Three short connections lead out of an autoclave's chamber, through its steam jacket, to a gauge, a safety valve and a drain. Design the piece that all three share.

Radii are from the chamber's axis:

- chamber wall: 200 to 203 mm
- jacket wall: 225 to 228 mm
- inside of the outer casing: 291.3 mm

Requirements:

- It is joined steam-tight to both walls and crosses the jacket's steam.
- The casing is slid on lengthwise afterwards and must pass over it.
- A branch pipe of 17.4 mm outside diameter is then pushed about 10 mm into it and welded through a 27 mm hole in the casing.
- The drain must not hold a puddle in the chamber.
- Pressure is up to 1.8 bar inside or outside; condensate may carry saline.
- 360 pieces a year.

A plain length of tube meets all of this. The branch pipe sets the bore: a 22.225 mm tube with a 2.3 mm wall has 17.6 mm inside, so the 17.4 mm pipe slides in with about 0.1 mm all round, close enough to weld. Bought tube may have a wall 10% too thick, though, which narrows the bore to about 17.2 mm and keeps the pipe out. So the outer end is reamed to 17.6 mm, 12 mm deep, wherever the pipe doesn't enter.

The length is 89 mm, from radius 200 to radius 289. The outer end stays about 2 mm inside the casing, which can pass over it, yet is near enough to the casing's hole for a torch to reach the joint.

The inner end is sawn square. Against the curved bore its sides lie only 0.3 mm below the surface, so it needs no shaping, and it never stands proud to dam the drain.

Pressure hardly loads so small a tube. Stainless 316 resists saline condensate better than 304 does, but hot chlorides can still pit and crack it, so spilt saline must be rinsed out of the chamber and its connections. Sawing, reaming a tight outer end, tumbling and passivating are all the work it needs.

The part in FreeCAD (millimetres):

```python
"""Chamber stub. z = 0 is its inner end, 200 mm from the chamber's axis; z points outward."""

import FreeCAD as App
import Part
from FreeCAD import Vector

BORE = 400
CASING_D = 585
STUB = (22.225, 2.3)
STUB_R = CASING_D / 2 - 3.5


def pipe(d, wall, length):
    outer = Part.makeCylinder(d / 2, length)
    inner = Part.makeCylinder(d / 2 - wall, length)
    return outer.cut(inner)


result = pipe(*STUB, STUB_R - BORE / 2)
Part.show(result)
```
